The robot's pedestal needs its outer skin: two sides and a roof. Datum is the floor and the lifting column's axis, x forward.

It drops over a base plate 374 wide, from x = -598 to 270, with M5 threads in each long edge at z = 9 and x = -540, -345, -150, 45 and 240. A 170 square column moves up and down through the roof. The tallest thing inside is a motor that reaches z = 899. End panels come later and will follow your section. The rear one stands upright to z = 603, then leans forward 152 mm over the last 300.

A 140 mm filter fan mounts inside the y-negative side at x = 155, z = 752, with M4 threads on a 125 square. The warm electrics sit near x = -270. Overall width is limited to 450. People brush past, so no sharp edges. 100 a year.

One blank of 2 mm DC01 makes both sides and the roof, so there is no seam along the top where people lean. It is about 2140 x 876 mm flat, punched and louvred on a turret press, then rolled to a 50 mm radius at the two top edges. At 100 a year this needs no dedicated press tool.

The shell is 378 wide and so 374 inside, the same as the base plate. That leaves no play, so its sides must spring over the plate, and the end panels' seams have to stop 100 mm above the floor to let them. It is 903 high, which leaves 2 mm over the motor. The roof opening is a plain 180 square, 5 mm clear of the column on all four sides. It reaches no further forward, because the motor stands there: through a longer opening fingers could reach down between the moving column and the motor, where the gap narrows from 27 mm to 20, and to 8 at the motor's mount below.

Each side has three groups of five louvres beside the electrics. They open downwards and stand out 7 mm, so the width becomes 392. The fan has a 118 mm square opening on one side only. The foot holes are Ø6 for M5, which gives the welded hood some play. Edges are brushed by hand before powder coating.

The part in FreeCAD (millimetres):

```python
"""Cabinet shell. The inner face is cut off at the slope and then thickened, so that its edges are square to the sheet."""

import math

import FreeCAD as App
import Part
from FreeCAD import Vector

CLEAR = {2.5: 2.9, 3: 3.4, 4: 4.5, 5: 5.5, 6: 6.6, 8: 9, 10: 11, 12: 13.5}
COLUMN = 170
CAB_REAR, CAB_FRONT, CAB_W, CAB_H, CAB_R = -602, 274, 378, 903, 50
SLOPE_RUN, SLOPE_FALL = 152, 300
SHEET = 2
LOUVRE, LOUVRE_X, LOUVRE_Z, LOUVRE_PITCH, LOUVRE_GROUP = (76, 20, 7), -270, 254, 30, 186
FAN_X = 155
FAN_Z = 752
FAN_HOLE = 118
FAN_SCREWS = 125
FOOT_SCREW_X, FOOT_SCREW_PITCH, FOOT_SCREW_Z, FOOT_HOLE = -540, 195, 9, 6
COLUMN_GAP = 5  # all round; a wider one in front would let fingers in between column and motor
FOOT_SCREWS = [FOOT_SCREW_X + FOOT_SCREW_PITCH * k for k in range(5)]
KNEE_Z = CAB_H - SLOPE_FALL
LOUVRE_ROWS = [LOUVRE_Z + LOUVRE_GROUP * group + LOUVRE_PITCH * k for group in range(3) for k in range(5)]
BEND_Y, BEND_Z = CAB_W / 2 - CAB_R, CAB_H - CAB_R  # axis of the rounded top corners


def slope_x(z):
    """Where the slope cuts the inner face at height z."""
    return CAB_REAR + (z - KNEE_Z) * SLOPE_RUN / SLOPE_FALL


def side_wall(side):
    """The flat sheet on one side, up to the bend."""
    y = side * CAB_W / 2
    outline = [(CAB_REAR, 0), (CAB_FRONT, 0), (CAB_FRONT, BEND_Z), (slope_x(BEND_Z), BEND_Z), (CAB_REAR, KNEE_Z), (CAB_REAR, 0)]
    wire = Part.makePolygon([Vector(x, y, z) for x, z in outline])
    return Part.Face(wire).extrude(Vector(0, -side * SHEET, 0))


def bend(side):
    """The rounded corner between side and top; its rear edge is radial all along."""

    def point(radius, angle):
        a = math.radians(angle)
        return Vector(CAB_REAR, side * (BEND_Y + radius * math.cos(a)), BEND_Z + radius * math.sin(a))

    inner = CAB_R - SHEET
    profile = Part.Wire([
        Part.Arc(point(CAB_R, 0), point(CAB_R, 45), point(CAB_R, 90)).toShape(),
        Part.LineSegment(point(CAB_R, 90), point(inner, 90)).toShape(),
        Part.Arc(point(inner, 90), point(inner, 45), point(inner, 0)).toShape(),
        Part.LineSegment(point(inner, 0), point(CAB_R, 0)).toShape(),
    ])
    sheet = Part.Face(profile).extrude(Vector(CAB_FRONT - CAB_REAR, 0, 0))

    # The cutter reaches past the sheet on all sides
    center = Vector(slope_x(BEND_Z), side * BEND_Y, BEND_Z)
    rise = slope_x(CAB_H - SHEET) - slope_x(BEND_Z)
    edges = []
    for radius in (inner - 8, CAB_R + 8):
        ellipse = Part.Ellipse(center + Vector(rise, 0, radius), center + Vector(0, side * radius, 0), center)
        edges.append(Part.ArcOfEllipse(ellipse, -0.1, math.pi / 2 + 0.1).toShape())
    cutter = Part.makeRuledSurface(edges[0], edges[1]).extrude(Vector(CAB_REAR, 0, 0))
    return sheet.cut(cutter)


def louvre_hood():
    """A hood that opens toward -y, standing on z = 0."""
    length, width, high = LOUVRE
    section = [(-width / 2, -SHEET), (width / 2, -SHEET), (width / 2, 0), (-width / 2, high), (-width / 2, -SHEET)]
    wire = Part.makePolygon([Vector(-length / 2, y, z) for y, z in section])
    hood = Part.Face(wire).extrude(Vector(length, 0, 0))
    front = [(-length / 2, -SHEET), (length / 2, -SHEET), (length / 2, 0), (length / 2 - high, high), (high - length / 2, high), (-length / 2, 0), (-length / 2, -SHEET)]
    wire = Part.makePolygon([Vector(x, -width, z) for x, z in front])
    return hood.common(Part.Face(wire).extrude(Vector(0, 2 * width, 0)))


top_x = slope_x(CAB_H - SHEET)
top = Part.makeBox(CAB_FRONT - top_x, 2 * BEND_Y, SHEET, Vector(top_x, -BEND_Y, CAB_H - SHEET))
shell = top.multiFuse([bend(-1), bend(1), side_wall(-1), side_wall(1)]).removeSplitter()

opening = COLUMN + 2 * COLUMN_GAP
cuts = [Part.makeBox(opening, opening, 2 * SHEET, Vector(-opening / 2, -opening / 2, CAB_H - 1.5 * SHEET))]

cuts.append(Part.makeBox(FAN_HOLE, CAB_W, FAN_HOLE, Vector(FAN_X - FAN_HOLE / 2, -CAB_W, FAN_Z - FAN_HOLE / 2)))
for i in (-1, 1):
    for k in (-1, 1):
        base = Vector(FAN_X + i * FAN_SCREWS / 2, 0, FAN_Z + k * FAN_SCREWS / 2)
        cuts.append(Part.makeCylinder(CLEAR[4] / 2, CAB_W, base, Vector(0, -1, 0)))

for x in FOOT_SCREWS:
    cuts.append(Part.makeCylinder(FOOT_HOLE / 2, 2 * CAB_W, Vector(x, -CAB_W, FOOT_SCREW_Z), Vector(0, 1, 0)))
shell = shell.cut(cuts)

rows = [
    App.Placement(Vector(LOUVRE_X, side * CAB_W / 2, z), App.Rotation(Vector(-side, 0, 0), Vector(0, 0, 1), Vector(0, side, 0)))
    for side in (-1, 1)
    for z in LOUVRE_ROWS
]
hood = louvre_hood()
inward = App.Placement(Vector(0, 0, -SHEET), App.Rotation())
shell = shell.multiFuse([hood.transformed(row.toMatrix()) for row in rows]).removeSplitter()
shell = shell.cut([hood.transformed((row * inward).toMatrix()) for row in rows])

result = shell.removeSplitter()
Part.show(result)
```
